Body of a belt-driven carriage, 600 a year. Datum: beam centreline and module base.

- Beam: 30 wide, top at 29; 6 mm rods at ±11, height 22.
- Four rollers, 17 x 8, upright axes at ±20 along, ±21.5 across, each under a 1 mm washer. Studs: 5 mm journal, M4 end. On one side they screw into eccentric nuts (8 mm sleeve 6.8 long, 10 mm flange, 0.5 throw), set from above.
- Belt clamps enter from both ends below height 34. Each has two M3 screws at ±30 along, ±9 across, 3 mm of slide, and a tongue 8 wide up to 38.7.
- Felts, 8 high and 6 thick, wipe the rods at each end and need oiling from the sides, through holes that countersunk M3 x 8 screws close.
- End covers: M3 at ±25, height 31, and ±17, height 36. Side flag: two M3, 10 apart, height 28.
- Load on top: four M4 on 60 x 56, located by a 26 mm key.

Worst roller: 100 N along its axis.

The four rollers must stand true to one another, so the body is milled from 6061 flat bar, with all four roller seats cut in one set-up from below. It measures 78 x 64 x 25 mm, from height 16 to 41. The width puts 4 mm outside the load's M4 centres.

The tunnel is 31 mm wide, 0.5 mm clear of the beam each side, with its roof at 34. Roller pockets are 18.8 mm wide: a roller thrown 0.5 mm off still clears by 0.4 mm. Their roof at 27 puts the washer and roller at the rods' height.

Fixed studs screw into the body. Opposite them, 8 mm holes end in 11 mm wells from the top, which admit a socket and leave 7 mm of metal to clamp.

Slots with 3 mm of slide hold the clamp screws, and pockets clear the tongues. End pockets take the felts; countersunk side holes, tapped M3 for their screws, oil them. A groove 26 mm wide and 1 mm deep takes the key.

The part in CadQuery (millimetres):

```python
"""Carriage. The fixed rollers are on +y, the eccentric ones on -y."""

from math import radians, tan
import cadquery as cq

TAP_DRILL, CLEAR = {3: 2.5, 4: 3.3}, {3: 3.4, 4: 4.5}
RUN_OUT = {3: 0.8, 4: 1.4}
SINK_D = 6.72  # head of ISO 10642 M3
LEAD_IN = 0.4
EDGE = 0.6
COVER_TAP = 5.8
RECESS_DEEP = 0.5
ROD_Z = 22
CAR_L, CAR_W, CAR_Z0, CAR_Z1 = 78, 64, 16, 41
TUNNEL_W, TUNNEL_Z, CAR_GROOVE_W, CAR_GROOVE_Z, CAR_RECESS = 31, 34, 26, 40, (40, 16)
TOOL_M4, TOOL_M4_TAP = (30, 56), 9  # pitch along and across
TOOL_M3, TOOL_M3_TAP = (14, 33), 4.5
ROLLER_X = 20
ROLLER_Y = 21.5
ROLLER_W = 8
ROLLER_BORE = 5
POCKET_D, POCKET_Z = 18.8, ROD_Z + ROLLER_W / 2 + 1  # 0.4 clear of a roller at any turn of its eccentric
STUD_SEAT = 4.5
STUD_DRILL = 4.8
STUD_DRILL_DEEP = 5.1
ECC_HOLE_D = 8
ECC_WELL_D = 11
ECC_Z = 34
CLAMP_X, CLAMP_Y, CLAMP_SLIDE, CLAMP_HEAD_D, CLAMP_HEAD_Z = 30, 9, 3, 6, 37.8
NEST_L, NEST_W, NEST_R, NEST_Z = 15.5, 9, 3.2, 39  # the tongue's pocket, open to the carriage's end
WIPER_T = 6
WIPER_H = 8
WIPER_Y1 = 23
WIPER_R = 2.2
OIL_X, OIL_Z = 35, 21.5
CAR_COVER_HOLES = [(-25, 31), (25, 31), (-17, 36), (17, 36)]
FLAG_PITCH, FLAG_Z, FLAG_TAP = 10, 28, 6
SIDES = (-1, 1)


def level(z, y=0):
    """A horizontal workplane at height z."""
    return cq.Workplane("XY", origin=(0, y, z))


def facing(origin, normal):
    """An upright workplane whose z is the normal and whose y points up."""
    return cq.Workplane(cq.Plane(origin, (-normal[1], normal[0], 0), normal))


def tapped_hole(d, deep):
    """The room of a blind thread: its run-out and the drill's point lie beyond it."""
    core, drilled = TAP_DRILL[d] / 2, deep + RUN_OUT[d]
    return (
        cq.Workplane("XZ")
        .polyline([(0, 0), (0, -drilled - core / tan(radians(59))), (core, -drilled), (core, -deep), (d / 2, -deep), (d / 2, 0)])
        .close()
        .revolve(360, (0, 0), (0, 1))
        .val()
    )


car = (
    level(CAR_Z0)
    .box(CAR_L, CAR_W, CAR_Z1 - CAR_Z0, centered=(True, True, False))
    .edges("|X")
    .chamfer(EDGE)
)
car = car.copyWorkplane(level(TUNNEL_Z)).rect(CAR_L, TUNNEL_W).cutBlind(-CAR_Z1)
car = car.copyWorkplane(level(CAR_GROOVE_Z)).rect(CAR_L, CAR_GROOVE_W).cutBlind(CAR_Z1)
car = car.edges(
    cq.selectors.BoxSelector((-1, -CAR_GROOVE_W / 2 - 1, CAR_Z1 - 0.1), (1, CAR_GROOVE_W / 2 + 1, CAR_Z1 + 0.1))
).chamfer(LEAD_IN)
car = car.copyWorkplane(level(CAR_GROOVE_Z)).slot2D(*CAR_RECESS).cutBlind(-RECESS_DEEP)

# Tool face
for pitches, d, deep in ((TOOL_M4, 4, TOOL_M4_TAP), (TOOL_M3, 3, TOOL_M3_TAP)):
    car = car.cut(level(CAR_Z1).rarray(*pitches, 3, 2).eachpoint(tapped_hole(d, deep).moved, True))

# Roller pockets and the seats of studs and eccentrics
car = (
    car.copyWorkplane(level(POCKET_Z))
    .rarray(2 * ROLLER_X, 1, 2, 1)
    .slot2D(2 * ROLLER_Y + POCKET_D, POCKET_D, 90)
    .cutBlind(-CAR_Z1)
)
for d, deep in ((ROLLER_BORE, STUD_SEAT), (STUD_DRILL, STUD_DRILL_DEEP), (4, CAR_Z1)):
    car = (
        car.copyWorkplane(level(POCKET_Z, ROLLER_Y))
        .rarray(2 * ROLLER_X, 1, 2, 1)
        .circle(d / 2)
        .cutBlind(deep)
    )
car = (
    car.copyWorkplane(level(CAR_Z1, -ROLLER_Y))
    .rarray(2 * ROLLER_X, 1, 2, 1)
    .cboreHole(ECC_HOLE_D, ECC_WELL_D, CAR_Z1 - ECC_Z)
)

# Slots and pockets of the belt clamps
for d, z in ((CLEAR[3], TUNNEL_Z), (CLAMP_HEAD_D, CLAMP_HEAD_Z)):
    car = (
        car.copyWorkplane(level(z))
        .rarray(2 * CLAMP_X, 2 * CLAMP_Y, 2, 2)
        .slot2D(CLAMP_SLIDE + d, d)
        .cutBlind(CAR_Z1)
    )
car = car.cut(
    level(TUNNEL_Z)
    .rarray(CAR_L, 1, 2, 1)
    .rect(2 * NEST_L, NEST_W)
    .extrude(NEST_Z - TUNNEL_Z)
    .edges("|Z")
    .fillet(NEST_R)
)

# Ends: wiper pockets, cover screws
for end in SIDES:
    car = car.cut(
        facing((end * CAR_L / 2, 0, ROD_Z), (end, 0, 0))
        .rect(2 * WIPER_Y1, WIPER_H)
        .extrude(-WIPER_T)
        .edges("|X")
        .fillet(WIPER_R)
    )
    car = car.cut(
        facing((end * CAR_L / 2, 0, 0), (end, 0, 0))
        .pushPoints(CAR_COVER_HOLES)
        .eachpoint(tapped_hole(3, COVER_TAP).moved, True)
    )

# Sides: oil holes, flag screws
for side in SIDES:
    car = (
        car.copyWorkplane(facing((0, side * CAR_W / 2, OIL_Z), (0, side, 0)))
        .rarray(2 * OIL_X, 1, 2, 1)
        .cskHole(3, SINK_D, 90, (CAR_W - TUNNEL_W) / 2)
    )
    car = car.cut(
        facing((0, side * CAR_W / 2, FLAG_Z), (0, side, 0))
        .rarray(FLAG_PITCH, 1, 2, 1)
        .eachpoint(tapped_hole(3, FLAG_TAP).moved, True)
    )

result = car
```
